One of these brings a battery lead's current into a drone's power board: 134 A steadily and 324 A for 20 s. The board is 2.4 mm thick, with a 14.2 mm hole and six copper layers of 0.175 mm, three of them for each pole; the lead ends in a ring lug with a palm 12 mm wide and 2 mm thick, held by an M6 x 10 screw and a 0.5 mm spring washer from the same side of the board. The joint is soldered once, and the screw must come undone in service; 2,400 a year.

The narrow place is where the current enters the layers. A 14 mm barrel meets π x 14 x 3 x 0.175 = 23 mm² of copper, or 14 A/mm² at the peak; heating there is to be tested. The barrel has 0.1 mm a side for solder and stands 0.8 mm through the board for a fillet.

A 20 mm flange, 1.5 mm thick, lies on the board and sets the terminal's height. Above it a 12 mm post, as wide as the lug's palm, rises to 9 mm. Round its M6 bore it keeps 85 mm² of brass, under 4 A/mm².

The screw has 7.5 mm of thread below lug and washer, and the bore goes right through, so it cannot bottom. All shapes are round, so it is turned from free-cutting C360 bar, tapped, and tinned for soldering.

CAD program (CadQuery, mm):

```python
"""Inlet terminal. Its flange lies on the board, and its barrel is soldered into all layers of its pole."""

import cadquery as cq

BOARD_T = 2.4
TERMINAL_D = 14
TERMINAL_CHAMFER = 0.4
TERMINAL_FLANGE, TERMINAL_POST, TERMINAL_TAIL, TERMINAL_THREAD = (20, 1.5), (12, 9), 0.8, 6

terminal = (
    cq.Workplane("XY")
    .circle(TERMINAL_D / 2)
    .extrude(-(BOARD_T + TERMINAL_TAIL))
    .faces("<Z")
    .edges()
    .chamfer(TERMINAL_CHAMFER)
)
for d, height in (TERMINAL_FLANGE, TERMINAL_POST):
    terminal = terminal.union(cq.Workplane("XY").circle(d / 2).extrude(height))
terminal = terminal.faces(">Z").workplane(origin=(0, 0, 0)).hole(TERMINAL_THREAD)

result = terminal
```
